The sprung rear castor of a small robot slides up and down on a round steel stem of 5.95 mm, and this part guides it without grease in a dusty hall. It hangs from a steel shelf 2 mm thick with a 12.1 mm hole and two M3 nuts 26 mm apart; measured from the shelf's underside, the stem's collar rides 18 mm below, may rise 4 mm to a stop and drop 2 mm, and the cover is 27.5 mm above, while a spring of 11 mm inside and 12.6 mm outside diameter stands on the collar and is 14 mm long at ride height. The wheel trails 8 mm behind the stem and brings up to 15 N, the castor must be removable from below, and 1,000 are needed a year.

A trailing wheel tries to cock the stem, so length matters most. The guide is 32 long, over five times the stem's diameter. The wheel's load, 8 off the stem, gives 8 / 32 = a quarter of itself as side force at each end. Friction of 0.3 then holds back only 2 x 0.25 x 0.3 = 15 % of it.

That is on a level floor. A step of 3 also pushes the wheel, which is 20 across, back about as hard as up, and its axle is 21 below the guide's end. The upper end then takes (8 + 21) / 32 = 0.9 of the load and the lower one 1.9, so friction holds back 0.3 x 2.8 = 84 %. The stem may stick there until the wheel has climbed further: try a sample over such a step before the 1,000 are made.

Acetal runs dry on steel. It is turned, with a reamed bore of 6.1.

- **Nose:** 10 across, inside the spring, which it keeps upright. Its end is the stop after 4 of lift.
- **Flange:** 33 across and 4 thick, it seats the spring and takes two M3 from below.
- **Body:** 11.9 across, it centres in the shelf and reaches 18 above its underside. A ring on the stem meets its top to limit the drop.

The part in CadQuery (millimetres):

```python
"""Castor guide. z = 0 is the floor; the shelf's underside is at z = 45."""

import cadquery as cq

M3_CLEAR = 3.4
SHEET = 2
SHELF_ZS = (33, 47)
SLIP = 0.05
LEAD_IN = 0.3  # the chamfer of whatever enters a bore
STEM_D = 6
COLLAR_Z = 27
CASTOR_SCREW_X = 13
CASTOR_LIFT = 4
SPRING_FITTED = 14
GUIDE_DS, GUIDE_BORE = (10, 33, 12), STEM_D + 0.1  # nose, flange and body
GUIDE_ZS = (COLLAR_Z + CASTOR_LIFT, COLLAR_Z + SPRING_FITTED, SHELF_ZS[1] - SHEET, 63)

CASTOR_SCREWS = [(-CASTOR_SCREW_X, 0), (CASTOR_SCREW_X, 0)]


def make_castor_guide():
    """A self-lubricating sleeve, over five times as long as the stem is thick, so that the wheel's trail can't cock it on a level floor. The spring stands round its nose."""
    (nose, flange, body), (z0, z1, z2, z3) = GUIDE_DS, GUIDE_ZS
    screw_holes = (
        cq.Workplane("XY", origin=(0, 0, z1))
        .pushPoints(CASTOR_SCREWS)
        .circle(M3_CLEAR / 2)
        .extrude(z2 - z1)
    )
    return (
        cq.Workplane("XY", origin=(0, 0, z0))
        .circle(nose / 2)
        .extrude(z1 - z0)
        .faces(">Z")
        .workplane()
        .circle(flange / 2)
        .extrude(z2 - z1)
        .faces(">Z")
        .workplane()
        .circle(body / 2 - SLIP)
        .extrude(z3 - z2)
        .faces("<Z or >Z")
        .edges()
        .chamfer(LEAD_IN)
        .faces(">Z")
        .workplane()
        .hole(GUIDE_BORE)
        .cut(screw_holes)
    )


result = make_castor_guide()
```
